A driverless tractor's bumper slides on two rods. When it is pushed in, a switch at the end of each rod must notice at once. This part is the switch's target, and it also keeps the rod from being pulled out forward. Datum: the rod's axis.

- Rod: 19 mm diameter, M8 thread in its end face.
- At rest the part lies against the rear face of a guide block, flush with the rod's end, and a spring holds it there with 37 N.
- Switch: inductive, 12 mm diameter, 22 mm above the axis, looking at the part from 0.8 mm away.
- The floor plate lies 22.3 mm below the axis. The rod itself can turn.
- Travel 13 mm, away from the switch.
- 120 a year, in a damp, dusty space.

An inductive switch wants flat steel, and the spring's 37 N asks little of it. So this is one laser-cut blank of 3.04 mm S235 with no bend, zinc plated.

It is 36 mm wide and reaches 34 mm above the rod's axis, 6 mm past the switch's edge. One 9 mm hole takes the M8 screw. The plate is wider than the rod, so it stops on the guide block and holds the bumper out against its spring.

A single screw can't keep it upright on a rod that turns. The plate therefore runs down to 2 mm above the floor plate. If it turns, a lower corner touches after about 8°. The target has then moved 22 x sin 8° = 3 mm sideways, and the switch still sees only steel. The lower corners have a 2 mm radius, the upper ones 8 mm.

CAD program (CadQuery, mm):

```python
"""Rod flag."""

import cadquery as cq

SHEET = 3.04
SLAB = 12.7
CLEAR = {3: 3.4, 4: 4.5, 5: 5.5, 6: 6.6, 8: 9, 10: 11, 12: 13.5}  # clearance holes

SKIRT_Z = 127
BASE_Z = SKIRT_Z + SLAB
ROD_Z = 162
FLAG_W, FLAG_UP = 36, 22  # each switch looks at a flag on its rod's end, and loses it after 2 of the travel


def make_rod_flag():  # its foot runs just over the base plate, so it can't turn away from the switch
    low = BASE_Z + 2 - ROD_Z
    return (
        cq.Workplane("XY", origin=(0, low, 0))
        .box(FLAG_W, FLAG_UP + 12 - low, SHEET, centered=(True, False, False))
        .edges("|Z and <Y")
        .fillet(2)
        .edges("|Z and >Y")
        .fillet(8)
        .faces(">Z")
        .workplane(origin=(0, 0, 0))
        .hole(CLEAR[8])
    )


result = make_rod_flag()
```
